A 2200 kg tablet press stands on six of these and is levelled with them, by up to 20 mm each, on a floor where chlorine dust settles. Each one goes into an M24 thread through a 20 mm plate, above which a hollow post leaves room for the stud; the plate's underside must stay at least 118 mm above the floor so that forks can pass beneath the machine; the cabinet's sides are 54 mm from the thread's axis, and its skirt ends 115 mm above the floor. On uneven ground two of them may carry everything, 10.8 kN each, and a fitter must be able to turn them from outside, below the skirt; 360 are needed a year.

Load, height and levelling can all be met by one turned piece of S235, painted against the dust. Its base is 88 mm across, which keeps it 10 mm inside the cabinet's sides. The sole is 84 mm, so the floor sees 10,800 N / 5540 mm² = 1.9 MPa, little for concrete.

A 52 mm stem ends in a shoulder at 118 mm, so the plate cannot sink lower than that. Above it stands a 45 mm M24 stud. Screwed out by 20 mm, it still fills the plate's whole thread. The weakest section is the 19.5 mm relief under the thread: 10,800 / 299 = 36 MPa.

For turning, two 12 mm holes right through the stem take a tommy bar. They lie 83 mm above the floor, between the top of the base at 51 mm and the skirt, and cross at 90°, so that a mouth comes round every quarter turn. One blind hole is not enough: at a middle foot, a bar worked from outside gives less than half a turn, under 1.5 mm of height, before the hole is out of reach beneath the machine, and 20 mm takes 6.7 turns. The 1030 mm² left where the holes cross carry 10,800 N at 10.5 MPa.

The part in OpenSCAD (millimetres):

```openscad
// Foot.

$fn = 96;

PITCH = 3;  // M24
FRAME_Z0 = 138;
FOOT_PLATE_T = 20;
FOOT_D = 88;
FOOT_H = 48;
FOOT_STEM_D = 52;
FOOT_THREAD = 24;
FOOT_STUD = 45;
TOMMY_HOLE_D = 12;
TOMMY_HOLE_Z = FOOT_H + 35;
FOOT_SHOULDER = FRAME_Z0 - FOOT_PLATE_T;
STEM_FILLET = 2;
STEM_CHAMFER = 1;
eps = 0.01;

// The outline of an outside thread, from its chamfered tip down to the end of its relief (DIN 76).
function screw_end(d, pitch, tip, shoulder) =
    let (neck = round(10 * (d - 1.5 * pitch)) / 10,
         slope = (d - neck) / 2,
         relief = shoulder + 2 * pitch)
    [[neck, tip], [d, tip - slope], [d, relief + slope], [neck, relief], [neck, shoulder]];

// Revolves (diameter, height) points about z.
module turned(profile) {
    rotate_extrude()
        polygon([for (p = profile) [p[0] / 2, p[1]]]);
}

tip = FOOT_SHOULDER + FOOT_STUD;

difference() {
    turned(concat(
        [[0, tip]],
        screw_end(FOOT_THREAD, PITCH, tip, FOOT_SHOULDER),
        [[FOOT_STEM_D - 2 * STEM_CHAMFER, FOOT_SHOULDER],
         [FOOT_STEM_D, FOOT_SHOULDER - STEM_CHAMFER]],
        // fillet between stem and foot
        [for (a = [180 : 3.75 : 270])
            [FOOT_STEM_D + 2 * STEM_FILLET * (1 + cos(a)),
             FOOT_H + 3 + STEM_FILLET * (1 + sin(a))]],
        [[FOOT_D - 10, FOOT_H + 3], [FOOT_D, FOOT_H - 2],
         [FOOT_D, 2], [FOOT_D - 4, 0], [0, 0]]
    ));

    // tommy bar holes, right through the stem: a mouth every quarter turn
    for (turn = [0, 90])
        translate([0, 0, TOMMY_HOLE_Z])
            rotate([90, 0, turn])
                cylinder(d = TOMMY_HOLE_D, h = FOOT_STEM_D + 2 * eps, center = true);
}
```
